Design the sleeve that carries a small bevel gear's shaft in the side of an aluminium wrist casting.

- Datum: the meeting point of the bevel gears' axes; distances run outward along the shaft.
- The casting has an 82 mm bore that ends at a face 99.5 mm out, with four M5 threads at 45° on a 93 mm circle. The face's recess is 105 mm across.
- A shim, nominally 0.5 mm, goes on that face to set the gears' backlash.
- Two ball bearings 6204 (20 x 47 x 14) sit at 35 to 49 and 90 to 104 mm. A shaft seal of 35 x 7 mm sits at 78 to 85 mm.
- A larger gear turns close by: up to 42 mm out, stay within a diameter of 60 mm.
- A pulley, 77.4 mm across its flanges, turns from 109 mm outward. Its belt runs from 111 mm outward, and leaves to one side over the sleeve's flange.
- Gear-side bearing load: 660 N, 1.9 kN at peak.
- Oil inside, dry belt outside. 100 a year.

The first bearing has to stand right behind the gear, deep in the gear room, where an 82 mm body would foul the larger gear. So the sleeve has a nose: 55 mm across from 35 to 59 mm, with 4 mm of wall round the bearing. From 59 to 100 mm it is 81.9 mm across, a close guide in the casting over some 40 mm.

It is turned from C45, drilled and blackened. Steel keeps the bearing seats tight when the aluminium round it warms and grows.

Inside, both bearing seats are bored 0.01 mm under 47 mm. The 35 mm bore between them gives each outer ring a 6 mm shoulder, and takes the seal as it is. Both bearings enter from their own end.

A 4 mm flange, 104 mm across, lies on the shim with four 5.5 mm holes. Changing the shim moves sleeve, shaft and gear together, so backlash is set without touching the bearings. Both faces of the shim get a film of flange sealant, since oil creeps along the guide's 0.1 mm of play. The flange ends at 104 mm, clear of the pulley. The heads of its M5 screws reach 109 mm, but lie 3.5 mm outside the pulley's rim and stop 2 mm short of the belt.

The part in FreeCAD (millimetres):

```python
"""Long cartridge."""

import math
import FreeCAD as App
import Part
from FreeCAD import Vector

CLEARANCE = {3: 3.4, 4: 4.5, 5: 5.5, 6: 6.6, 8: 9, 10: 11, 12: 13.5, 16: 17.5, 20: 22}
LEAD_IN = 0.6
PRESS = 0.02
REGISTER = 0.1
BEARINGS = {"6013": (65, 100, 18), "6202": (15, 35, 11), "6204": (20, 47, 14), "6205": (25, 52, 15), "6207": (35, 72, 17),
            "61901": (12, 24, 6), "61906": (30, 47, 9), "61908": (40, 62, 12), "61912": (60, 85, 13)}
HOUSED = {size: (d - PRESS / 2, w) for size, (_, d, w) in BEARINGS.items()}  # the seats of outer rings that locate a shaft, N7


def polar(r, angle):
    return r * math.cos(math.radians(angle)), r * math.sin(math.radians(angle))


def ring(d, count, first=0):
    return [polar(d / 2, first + 360 * k / count) for k in range(count)]


def clear(z, spots, m, depth):
    """Clearance holes for screws of size m, down from height z."""
    return [Part.makeCylinder(CLEARANCE[m] / 2, depth, Vector(x, y, z - depth)) for x, y in spots]


CARTRIDGE_D = 82
CARTRIDGE_FLANGE = (104, 100, 104)
CARTRIDGE_CIRCLE = 93
CARTRIDGE_NOSE = 55
SMALL_GEAR_BEARING = 35
LARGE_GEAR_BEARING = 59
PULLEY_BEARING = 90
CROSS_SEAL = (20, 35, 7)


def half_section(points):
    """The face of a turned shape, from corners (radius, z)."""
    corners = [Vector(r, 0, z) for r, z in points]
    return Part.Face(Part.makePolygon(corners + corners[:1]))


def stepped(steps, inside=False, edge=LEAD_IN):
    """The line (radius, z) along steps (diameter, from, to), with a lead-in on each outside corner."""
    way, line = (1 if inside else -1), []
    for k, (d, z0, z1) in enumerate(steps):
        free = [not 0 <= j < len(steps) or way * (steps[j][0] - d) > 3 * edge for j in (k - 1, k + 1)]
        line += [(d / 2 + way * edge, z0), (d / 2, z0 + edge)] if free[0] else [(d / 2, z0)]
        line += [(d / 2, z1 - edge), (d / 2 + way * edge, z1)] if free[1] else [(d / 2, z1)]
    return line


def shaft_section(outside, bore):
    """The half section of a piece turned to the steps outside, and bored to the steps bore."""
    return half_section(stepped(outside) + stepped(bore, inside=True)[::-1])


def cross_bore(start):
    """The seats of a cross shaft's two bearings, and of the seal between them."""
    d, w = HOUSED["6204"]
    return [(d, start, start + w), (CROSS_SEAL[1], start + w, PULLEY_BEARING), (d, PULLEY_BEARING, PULLEY_BEARING + w)]


CARTRIDGE_STEPS = [(CARTRIDGE_D - REGISTER, LARGE_GEAR_BEARING, CARTRIDGE_FLANGE[1]), CARTRIDGE_FLANGE]
LONG_CARTRIDGE_STEPS = [(CARTRIDGE_NOSE, SMALL_GEAR_BEARING, LARGE_GEAR_BEARING), *CARTRIDGE_STEPS]
CARTRIDGE_HOLES = clear(CARTRIDGE_FLANGE[2], ring(CARTRIDGE_CIRCLE, 4, 45), 5, CARTRIDGE_FLANGE[2] - CARTRIDGE_FLANGE[1])


def make_bearing_sleeve(steps, bore, holes):
    sleeve = shaft_section(steps, bore).revolve(Vector(0, 0, 0), Vector(0, 0, 1), 360)
    return sleeve.cut(holes)


result = make_bearing_sleeve(LONG_CARTRIDGE_STEPS, cross_bore(SMALL_GEAR_BEARING), CARTRIDGE_HOLES)
Part.show(result)
```
